The waste-water tank of a floor scrubber has a mouth of 340 × 200 mm with 50 mm corner radii in its flat roof, and the cleaner opens it every day without tools to rinse the tank. A foam seal around the edge reaches from 3 mm inside the mouth to 12 mm outside it and stands 7 mm above the roof when squeezed; suction of up to 18 kPa acts inside, and the closure must stay centred within about 2 mm before the suction starts. Dirty water and detergent wet it from below, and production is 1,500 machines a year.

Suction is the best clamp here: 18 kPa over the mouth is about 1,200 N. So the lid lies loose, without hinge or latch. It is a flat plate, 16 mm larger than the mouth all round, which covers the seal with 4 mm to spare.

Stiffness sets the thickness. As a plate resting on its edges, 4 mm of aluminium bows about 0.6 mm under full suction; 2 mm would bow some 3 mm and lift unevenly on the seal. 5052 resists the wet and takes a bend.

Six reamed 6 mm holes, 8 mm inside the mouth's edge, take press-in pins that point down. They stand 2 mm from the seal and keep the lid centred. At the front a tab, 100 mm wide, is bent up as a grip. Laser cutting, deburring, reaming and that one bend make the whole piece. A bare hand takes hold of the grip every day, and square corners and raw laser-cut edges could cut it: so the grip's two upper corners are cut to a 5 mm radius, and the deburring breaks all outer edges by 0.5 mm.

The part in FreeCAD (millimetres):

```python
"""Tank lid. Lies loose on the seal and follows the tank's roof; the vacuum draws it down, and six pins keep it in place.

Drawn where it lies in the machine, on the squeezed seal: x to the machine's left, y to its rear, z up from the floor.
"""

import FreeCAD as App
import Part
from FreeCAD import Vector

GUIDE_D = 6
TANK_TOP = 980
MOUTH, MOUTH_R, SEAL_GAP, LID_T = (-170, 170, 599, 799), 50, 7, 4  # the mouth's sides in x and y, its corner radius, the squeezed seal's height and the lid's thickness


def both(*points):
    """The points and their mirror images on the right."""
    return [(s * p[0], *p[1:]) for s in (1, -1) for p in points]


def edges_at(shape, x=None, y=None, z=None):
    """The shape's edges whose centres have the given coordinates."""
    return [e for e in shape.Edges if all(v is None or abs(c - v) < 1e-3 for c, v in zip(e.CenterOfMass, (x, y, z)))]


LID_Z, LID_PINS = TANK_TOP + SEAL_GAP, both((120, MOUTH[2] + 8), (120, MOUTH[3] - 8), (MOUTH[1] - 8, 699))

GRIP_R, EDGE = 5, 0.5  # the grip's upper corners, and the break of all outer edges, for a bare hand

front = MOUTH[2] - 28
top = LID_Z + 19
grow = 16  # the lid's overlap all round the mouth

lid = Part.makeBox(
    MOUTH[1] - MOUTH[0] + 2 * grow,
    MOUTH[3] - MOUTH[2] + 2 * grow,
    LID_T,
    Vector(MOUTH[0] - grow, MOUTH[2] - grow, LID_Z),
)
lid = lid.makeFillet(MOUTH_R + grow, edges_at(lid, z=LID_Z + LID_T / 2))
lid = lid.makeChamfer(EDGE, edges_at(lid, z=LID_Z) + edges_at(lid, z=LID_Z + LID_T))

# The grip is a length of bent sheet
outline = [
    (front, top),
    (front, LID_Z),
    (MOUTH[2], LID_Z),
    (MOUTH[2], LID_Z + LID_T),
    (front + LID_T, LID_Z + LID_T),
    (front + LID_T, top),
]
profile = Part.makePolygon([Vector(-50, y, z) for y, z in outline + outline[:1]])
grip = Part.Face(profile).extrude(Vector(100, 0, 0))
grip = grip.makeFillet(2 * LID_T, edges_at(grip, x=0, y=front, z=LID_Z))
grip = grip.makeFillet(LID_T, edges_at(grip, x=0, y=front + LID_T, z=LID_Z + LID_T))
grip = grip.makeFillet(GRIP_R, edges_at(grip, x=-50, z=top) + edges_at(grip, x=50, z=top))
grip = grip.makeChamfer(EDGE, edges_at(grip, x=0, z=top))  # runs on down both sides

lid = lid.fuse(grip).removeSplitter()
pins = [Part.makeCylinder(GUIDE_D / 2, LID_T, Vector(*p, LID_Z)) for p in LID_PINS]
result = lid.cut(pins)
Part.show(result)
```
